On the turning axis of a robotic thumb, two 10 × 19 × 5 mm ball bearings share one plain bore and one 9.99 mm journal, with 3 mm between them. This part keeps the inner rings apart while an end screw clamps them together. The inner rings' faces reach to about 12.9 mm diameter; the outer rings begin just beyond and are bonded into the housing where they come to stand. It is slid on by hand after the first bearing and turns with the journal. One per thumb, 400 a year, in a dry indoor hand.

The length is settled by the gap, 3 mm; what I choose is how it sits. It must touch only the inner rings, or it would rub on the outer ones, so I make it 12 mm outside, 0.45 mm inside the edge of their faces.

The bore is reamed to 10.05 mm. That leaves 0.03 mm all round on the journal: loose enough to slide on by hand, close enough to stay centred under the rings. The wall is just under 1 mm, and it only carries the screw's clamping force, straight along the ring.

Its end faces matter most, because the outer rings are bonded in the position that these faces give them. A lathe can face it square to the bore, so it is turned from 303 stainless, with 0.1 mm chamfers on the outer edges.

CAD program (CadQuery, mm):

```python
"""Bearing spacer. The cap's screw clamps the inner rings through it; the outer rings are bonded where they then stand, flush with their seat's ends."""

import cadquery as cq

GLUE = 0.05
JOURNAL_Y = 31
JOURNAL_END = 44
JOURNAL_CAP = (12, 1.4)
BEARINGS = {"Worm bearing": (3, 8, 3), "Swing bearing": (6, 10, 3), "Turn bearing": (10, 19, 5)}  # 693, MR106, 6800


def sleeve(bore, d, z0, z1, edge):
    return (
        cq.Workplane("XY", origin=(0, 0, z0))
        .circle(d / 2)
        .extrude(z1 - z0)
        .edges("%CIRCLE")
        .chamfer(edge)
        .faces(">Z")
        .workplane()
        .hole(bore)
    )


SPACER_L = JOURNAL_END - JOURNAL_Y - 2 * BEARINGS["Turn bearing"][2]

spacer = sleeve(BEARINGS["Turn bearing"][0] + GLUE, JOURNAL_CAP[0], 0, SPACER_L, 0.1)

result = spacer
```
